This is the vessel of a two-neck laboratory flask: it holds 5 litres below its side opening, with the contents visible, and rests in a half-round heating bowl 240 mm across. Heights count from its lowest outside point, on the vertical axis. A centre socket joins it squarely at 254 mm, 60 mm outside and 52 mm inside; a clamp with 15 mm jaws grips just below. A side socket joins on a plane whose normal leans 51° outward, through a point 82.5 mm off the axis and 206.6 mm high; its stem leans 16° outward and widens downward by 10° a side, 36.5 mm outside at that point, with a 2.5 mm wall. Both joints are permanent and tight. Expect full vacuum, -80 to 250 °C, acetone, 4.8 N·m across the centre joint and 20 N across the side socket's mouth, 67 mm out; mass is at most 1.1 kg, and 2,000 are needed a year.

Heat, acetone and visible contents call for borosilicate glass 3.3, which can be fused to sockets of the same glass.

A sphere turns vacuum into even compression. At 235 mm outside it clears the bowl by 2.5 mm all round. With a 2.5 mm wall the stress is 0.1 × 117.5 / 5 = 2.4 MPa, and the shell weighs about 0.95 kg; 3.5 mm would take it to 1.3 kg. Five litres stand 164 mm high, about 15 mm below the side opening.

The blank is blown in a turning mould, which suits a plain round shape and leaves no parting line. Its neck thickens to 4 mm to match the socket. An R8 blend outside avoids a sharp root and leaves about 17 mm straight for the clamp.

The side opening is blown out by hand in the flame and raised into a low lip. R6 blends inside and out keep its root thicker than the wall, and the seam lies clear of them.

The part in build123d (millimetres):

```python
"""Bulb. Sphere and wide neck, with a low lip round the side opening."""

from math import cos, radians, sqrt, tan
from build123d import *

HEIGHT = 320
BULB_R = 235 / 2
WALL = 2.5  # of sphere and side stem
NECK_R = 60 / 2
NECK_WALL = 4  # a blown neck stays heavier than its sphere
NECK_BLEND = 8
GROUND_L = 40
CENTRE_L = 66  # to the fused seam in the wide neck
SIDE_X, SIDE_Z = 101, 271  # centre of the mouth
SIDE_LEAN = 16
STEM_R = 27 / 2  # at the end of the ground zone
STEM_FLARE = 10  # degrees a side
STEM_L = 95  # from the side socket's mouth to the foot of the untrimmed cone, inside the bulb
STEM_BLEND = 6  # one radius all round the hand-worked root
SIDE_L, MITRE = 67, 35  # to the fused seam at the root, and its slant
NECK_BORE_R = NECK_R - NECK_WALL
NECK_TOP = HEIGHT - CENTRE_L
SIDE_MOUTH = Location((SIDE_X, 0, SIDE_Z), (0, SIDE_LEAN, 0))
SIDE_FOOT = Location((0, 0, -SIDE_L), (0, MITRE, 0))
SIDE_SEAM = Plane(SIDE_MOUTH * SIDE_FOOT)


def stem_r(depth, inset=0):
    return STEM_R + (depth - GROUND_L) * tan(radians(STEM_FLARE)) - inset / cos(radians(STEM_FLARE))


def bulb_section(inset, neck_r):
    """Half section of the sphere, inset from the outside, and of the wide neck."""
    ball = BULB_R - inset
    root = (neck_r, BULB_R + sqrt(ball**2 - neck_r**2))
    with BuildSketch(mode=Mode.PRIVATE) as section:
        with BuildLine():
            ThreePointArc((0, inset), (ball, BULB_R), root)
            Polyline(root, (neck_r, NECK_TOP), (0, NECK_TOP), (0, inset))
        make_face()
        fillet(section.vertices().sort_by_distance(root)[0], NECK_BLEND + inset)
    return section.sketch


def bulb_form(inset, neck_r):
    """The solid bulb with the side stem's root; one blend radius inside and out leaves the root thicker than the wall."""
    with BuildPart(mode=Mode.PRIVATE) as form:
        with BuildSketch(Plane.YZ):
            add(bulb_section(inset, neck_r))
        revolve(axis=Axis.Z)
        with Locations(Plane(SIDE_MOUTH).offset(-GROUND_L)):
            Cone(stem_r(STEM_L, inset), stem_r(GROUND_L, inset), STEM_L - GROUND_L, align=(Align.CENTER, Align.CENTER, Align.MAX))
        fillet(form.edges().filter_by(GeomType.BSPLINE), STEM_BLEND)
    return form.part


with BuildPart() as bulb:
    add(bulb_form(0, NECK_R))
    add(bulb_form(WALL, NECK_BORE_R), mode=Mode.SUBTRACT)
    split(bisect_by=SIDE_SEAM, keep=Keep.BOTTOM)

result = bulb.part
```
